Design the door for a 375 × 474 mm opening in the 4 mm front of a steel cabinet. It lies flush and turns on two 6 mm shoulder screws, one above and one below, whose axis is 14 mm from the opening's right edge and 11 mm behind the front face. Their lugs face each other 471.2 mm apart, centred on the opening, and a 1.6 mm washer lies on the lower one; each shoulder is 4 mm long. A cam lock with an M12 barrel, 10.6 mm across its flats, sits 23 mm from the opening's left and top edges. A keeper beside the lock stops the closing door 22 mm behind the front face. The cabinet stands indoors, and 800 doors are needed a year.

A flush door with hidden pivots needs edges deep enough to hold them. I fold a pan from 1.5 mm DC01, a soft sheet that bends cleanly. Its four 22 mm flanges stiffen the face, carry the pivots and meet the keeper.

The face is 369 × 468 mm, which leaves 3 mm all round for coating and welding error. The top and bottom flanges have 6.3 mm holes for the 6 mm shoulders. On the lower washer the door hangs with 1.6 mm to the lug at each end. With the pivots 11 mm in from edge and face, the door opens about 104° before it meets the post.

The lock's hole keeps two flats, 10.9 mm apart, so the barrel cannot turn with the key. The flanges stop short of the corners, which therefore need no welding or grinding.

CAD program (CadQuery, mm):

```python
"""Left door."""

import cadquery as cq

DECK_Z = 550
DECK_L = 1150
SKID_T = 10
CABINET_H = DECK_Z - SKID_T
RAIL_W = 33
POST_W = 30
MIDDLE_BAY = 280
WIDE_BAY, BAY_H = (DECK_L - MIDDLE_BAY) / 2 - 2 * POST_W, CABINET_H - 2 * RAIL_W
DOOR_GAP, DOOR_T = 3, 1.5
DOOR_DEPTH, DOOR_H = 22, BAY_H - 2 * DOOR_GAP  # each door is a folded pan
PIVOT_IN = DOOR_DEPTH / 2
PIVOT_PLAY = 0.3
PIVOT_SHOULDER = (6, 4)
LOCK_IN, LOCK_HEAD = 20, (15, 2)
LOCK_THREAD = (12, 1, 12)
LOCK_FLATS = 10.6


def fold(plane, across, length, height, thick):
    """A sheet with a flange at either side, bent square on a radius of one thickness."""
    edge = across / 2
    return (
        cq.Workplane(plane)
        .moveTo(0, 0)
        .lineTo(edge - 2 * thick, 0)
        .tangentArcPoint((edge, -2 * thick), relative=False)
        .lineTo(edge, -height)
        .lineTo(edge - thick, -height)
        .lineTo(edge - thick, -2 * thick)
        .tangentArcPoint((edge - 2 * thick, -thick), relative=False)
        .lineTo(0, -thick)
        .mirrorY()
        .extrude(length / 2, both=True)
    )


# Lies flush in a bay of the front. Its face is z = 0, and y points up.
hand = 1  # 1 if it is hinged on the right, -1 on the left
width = WIDE_BAY - 2 * DOOR_GAP
lock = (hand * (LOCK_IN - width / 2), DOOR_H / 2 - LOCK_IN)

pan = fold("XZ", width, DOOR_H - 4 * DOOR_T, DOOR_DEPTH, DOOR_T).union(
    fold("YZ", DOOR_H, width - 4 * DOOR_T, DOOR_DEPTH, DOOR_T)
)

# pivot holes, below and above
pivots = (
    cq.Workplane("XZ")
    .moveTo(hand * (width / 2 - PIVOT_IN), -PIVOT_IN)
    .circle((PIVOT_SHOULDER[0] + PIVOT_PLAY) / 2)
    .extrude(DOOR_H, both=True)
)

# lock hole with two flats
lock_hole = (
    cq.Workplane("XY")
    .moveTo(*lock)
    .circle((LOCK_THREAD[0] + PIVOT_PLAY) / 2)
    .extrude(2 * DOOR_T, both=True)
    .intersect(
        cq.Workplane("XY")
        .moveTo(*lock)
        .rect(LOCK_FLATS + PIVOT_PLAY, LOCK_HEAD[0])
        .extrude(2 * DOOR_T, both=True)
    )
)

result = pan.cut(pivots).cut(lock_hole)
```
